- Takes the drive from a crank's roller and moves a lift carriage up and down by 55, 31 times a minute. No grease is allowed, as samples hang nearby.
- Datum: the centre of the carriage's rear face.
- Carriage: M4 threads at (±22, ±16), and 4 mm dowels at (0, ±16) standing 6 out.
- Roller: a steel ring 19 across and 6 wide, from 3.5 to 9.5 behind the face. It circles at a radius of 27.5, so it moves ±27.5 sideways against the carriage.
- The crank's disc turns 11.5 behind the face.
- A sensor flag on the carriage begins 53 to the right.
- Load: 17 N in use; 44 N in a jam at mid-stroke, and 250 N in one 10° before a dead centre. The moving weight is 15 N.
- Quantity: 400 a year.

No grease and a steel roller point to acetal, which runs dry and quietly. The contact is mild: 17 N on a 6 mm wide ring of 9.5 mm radius gives about 17 MPa.

The track is a level slot 80 × 19.1 mm. The roller needs 55 + 19 = 74 mm, so 3 mm is left at each end. Play is 0.1 mm, enough for the ring to roll on one flank without rubbing the other. It doesn't rattle, because the crank's peak acceleration is only 0.3 m/s² and the weight keeps the upper flank on the roller.

The plate is 104 × 48 × 10 mm, 1.5 mm short of the disc. Above and below the slot 14.4 mm of material remains; a 250 N jam across the 44 mm between screws bends it to about 8 MPa. Screw heads are sunk 4.5 mm to clear the disc. Two holes over the dowels set the slot level. Both flanks are milled in one set-up, so they are parallel.

The model, in CadQuery:

```python
"""Yoke."""

import cadquery as cq

SIDES = (-1, 1)
CLEAR = {3: 3.4, 4: 4.5, 5: 5.5}  # clearance holes
SMALL_DOWEL = 4
DOWEL_PLAY = 0.1
YOKE_L, YOKE_H, YOKE_T, YOKE_R, YOKE_SLOT, YOKE_SINK = 104, 48, 10, 4, (80, 19.1), (8, 4.5)
YOKE_ROW = 16
YOKE_SCREWS = [(s * 22, t * YOKE_ROW) for s in SIDES for t in SIDES]
YOKE_DOWELS = [(0, t * YOKE_ROW) for t in SIDES]

yoke = (
    cq.Workplane("XY")
    .box(YOKE_L, YOKE_H, YOKE_T, centered=(True, True, False))
    .edges("|Z")
    .fillet(YOKE_R)
    .faces(">Z")
    .workplane(origin=(0, 0, YOKE_T))
    .slot2D(*YOKE_SLOT)
    .cutThruAll()
    .faces(">Z")
    .workplane(origin=(0, 0, YOKE_T))
    .pushPoints(YOKE_SCREWS)
    .cboreHole(CLEAR[4], *YOKE_SINK)
    .faces(">Z")
    .workplane(origin=(0, 0, YOKE_T))
    .pushPoints(YOKE_DOWELS)
    .hole(SMALL_DOWEL + DOWEL_PLAY)
)

result = yoke
```
